This is the upright of a leg at the end of a stair-climbing robot. It hangs on two parallel links and carries the steering housing below. There are two per robot, twenty a year.

Heights are from the upper pin's axis; the links come from the −x side.
- Pins of 6 mm cross the leg along y at 0 and −35 and stay fixed in it.
- The links' ends go inside the leg. They are 16.5 mm wide with their bushes and 14 mm high at the eye. Behind it the shank is 8 mm high and swings 29° up and down.
- The housing has a socket 20.3 mm square from −50 down to −77, with an M3 cross bolt along x at −59.

Worst load: 40 N fore and aft at the wheel's axle, at −164, together with 1.5 N m of motor torque. Dry use.

The socket and the links' width point to a stock square tube. At 20 by 20 by 1.5 mm it fits the socket with 0.3 mm for adhesive, and its 17 mm inside holds the 16.5 mm link ends.

It is sawn to 88 mm, from +11 to −77. Two notches open the inner wall for the links, from −13 to the top and from −48 to −22. The shank needs about 10 mm either side of the pin as it leaves the tube, so it swings freely, and the lower notch stops 2 mm above the socket.

The weakest section is at the lower pin, where notch and holes meet. Bending there is 40 N × 129 mm + 1.5 N m = 6.7 N m, about 40 MPa. 6063-T6 yields at well over 150 MPa.

The pin holes are reamed to 6 mm through both walls, and a 3.4 mm hole takes the bolt.

CAD program (CadQuery, mm):

```python
"""End tube."""

import cadquery as cq

END_DROP = 164
END_PITCH = 35
CLEAR = {3: 3.4, 4: 4.5, 5: 5.5}
TUBE, TUBE_WALL, TUBE_TOP, NOTCH = 20, 1.5, 11, 2
END_NOTCHES = ((-13, TUBE_TOP), (-48, -22))
PIN_D = 6
KING_BEARING = (8, 16, 5)
KING_BEARINGS_Z = (62.5, 82)
END_TUBE_END, END_BOLT_Z = KING_BEARINGS_Z[1] + KING_BEARING[2], 105

END_TUBE = dict(bottom=END_TUBE_END - END_DROP, pitch=END_PITCH, notches=END_NOTCHES, bolt=END_BOLT_Z - END_DROP)


def leg_tube(bottom, pitch, notches, bolt):
    """The upper pin is the origin; the links come in through the notches at -x."""
    tube = (
        cq.Workplane("XY", origin=(0, 0, bottom))
        .rect(TUBE, TUBE)
        .rect(TUBE - 2 * TUBE_WALL, TUBE - 2 * TUBE_WALL)
        .extrude(TUBE_TOP - bottom)
    )
    for low, high in notches:
        tube = tube.cut(
            cq.Workplane("XY", origin=(-TUBE, 0, low))
            .box(TUBE / 2 + NOTCH, 2 * TUBE, high - low, centered=(False, True, False))
        )
    pins = (
        cq.Workplane("XZ")
        .pushPoints([(0, 0), (0, -pitch)])
        .circle(PIN_D / 2)
        .extrude(TUBE, both=True)
    )
    bolt_hole = (
        cq.Workplane("YZ")
        .center(0, bolt)
        .circle(CLEAR[3] / 2)
        .extrude(TUBE, both=True)
    )
    return tube.cut(pins).cut(bolt_hole)


result = leg_tube(**END_TUBE)
```
